- Drives the steering rack of a toy kart from its sloping column.
- Datum: middle of the rack's seat, x forward, wheels straight ahead. The column's axis passes x = 4.8, z = 13.2, where the pinion's middle belongs, and rises to the rear at 26.3 degrees.
- Rack: module 1, 20 degrees, teeth across 7.8 mm. Tips at z = 6.2, roots at z = 3.95, gaps widened by 0.1 mm.
- It must move the rack 8.3 mm each way in less than a quarter turn.
- Column: a cross axle 4.7 mm across with 1.8 mm ribs. The pinion is pushed on by hand and keyed.
- A spacer's face stands 3.9 mm up the column from the pinion's middle.
- Load: 0.12 N m against the end stop. Dry and dusty.
- 200,000 a year.

The axis height sets the size. With 16 teeth of module 1 the tips are 18 mm across. On the sloping axis the lower edge of a 3.6 mm wide rim then comes down to z = 4.4: 1.8 mm into the rack and 0.4 clear of its roots. Lock takes 8.3/8 = 1.04 rad, about 60 degrees.

That edge meshes deepest, so at 0.12 N m it carries most of the 15 N on a short contact. I accept this for a toy and will test it. The teeth are thinned by 0.1 mm for backlash.

The hub is 7.8 mm long, so its end meets the spacer. Beyond the rim it is just four lugs in the corners of the cross, with no thick ring. The hole pinches two rib tips by 0.05 mm, and a 1 mm slit between two holes in the web lets it spring. The web is cored to 1.6 mm for even cooling.

Acetal, because the teeth slide without grease. Injection moulded, with the teeth along the pull.

The part in FreeCAD (millimetres):

```python
"""Pinion. The origin is its own middle, not the rack's seat, and z runs up the column."""

from math import acos, cos, pi, radians, sin, tan
import FreeCAD as App
import Part
from FreeCAD import Vector

PITCH, GAP = 8, 0.2
UNIT = PITCH - GAP
BARREL = 6.8
HOLE = 4.8
AXLE, RIB = 4.7, 1.8  # 0.05 under the standard across the tips, for a moulded running fit
GRIP, SLACK = 0.05, 0.02  # a cross hole pinches two opposite rib tips and clears the flanks, so that its ring springs oval
PLAY = 0.1
SLIT = 1
SHANK = 6.5  # across the hub's lugs, for walls that fill
MODULE, PRESSURE, BACKLASH = 1, radians(20), 0.1
TEETH = 16
FACE = 3.6
WEB_HOLE, WEB_HOLES_R = 1.8, 4.4  # in the pinion
SIDES = (-1, 1)  # right, left
ORIGIN, Z = Vector(0, 0, 0), Vector(0, 0, 1)


def block(x, y, z):
    """A box about the origin."""
    return Part.makeBox(x, y, z, Vector(-x / 2, -y / 2, -z / 2))


def cross(width, corner):
    """A cross with round inside corners."""
    solid = block(PITCH, width, 2 * PITCH).fuse(block(width, PITCH, 2 * PITCH)).removeSplitter()
    corners = [
        e for e in solid.Edges
        if all(abs(v.X) < width and abs(v.Y) < width for v in e.Vertexes)
    ]
    return solid.makeFillet(corner, corners)


def cross_hole():
    """Tight on the tips of the ribs along y, and free of those along x."""
    bottom = Vector(0, 0, -PITCH)
    free = Part.makeCylinder(HOLE / 2, 2 * PITCH, bottom).common(block(PITCH, RIB + GAP, 2 * PITCH))
    tight = Part.makeCylinder((AXLE - GRIP) / 2, 2 * PITCH, bottom)
    return free.fuse(tight).common(cross(RIB + SLACK, 0.5))


pitch = MODULE * TEETH / 2
root, base, tip = pitch - 1.25 * MODULE, pitch * cos(PRESSURE), pitch + MODULE


def flank(r, side):  # a point of the involute
    roll = acos(base / r)
    angle = (pi * MODULE / 2 - BACKLASH) / (2 * pitch) + tan(PRESSURE) - PRESSURE - tan(roll) + roll
    return Vector(r * cos(angle), side * r * sin(angle), 0)


def spline(points):
    curve = Part.BSplineCurve()
    curve.interpolate(points)
    return curve.toShape()


# the upper half of the pinion, mirrored at the end
a, b = [[flank(base + (tip - base) * k / 3, side) for k in range(4)] for side in SIDES]
outline = Part.Wire([
    Part.makeLine(ORIGIN, a[0]),
    spline(a),
    Part.makeLine(a[3], b[3]),
    spline(b[::-1]),
    Part.makeLine(b[0], ORIGIN),
])
tooth = Part.Face(outline).extrude(Vector(0, 0, FACE / 2))

half = Part.makeCylinder(root, FACE / 2)
half = half.multiFuse([tooth.rotated(ORIGIN, Z, 360 / TEETH * i) for i in range(TEETH)]).removeSplitter()
web_hole = Part.makeCylinder(WEB_HOLE / 2, 2 * FACE, Vector(WEB_HOLES_R, 0, -FACE))
for i in range(4):
    half = half.cut(web_hole.rotated(ORIGIN, Z, 90 * i))
half = half.cut(block(2 * WEB_HOLES_R, SLIT, 2 * FACE))  # a slit between two holes lets the hub spring

# a thin web between rim and hub
floor = Vector(0, 0, FACE / 2 - 1)
recess = Part.makeCylinder(root - 1.3, 1, floor).cut(Part.makeCylinder(BARREL / 2 - PLAY, 1, floor))
half = half.cut(recess)

# the hub is four lugs in the corners of the cross
hub = Part.makeCylinder(SHANK / 2, UNIT / 2).cut(cross(RIB + SLACK, 0.5))
half = half.fuse(hub).cut(cross_hole())

result = half.fuse(half.mirror(ORIGIN, Z)).removeSplitter()
Part.show(result)
```
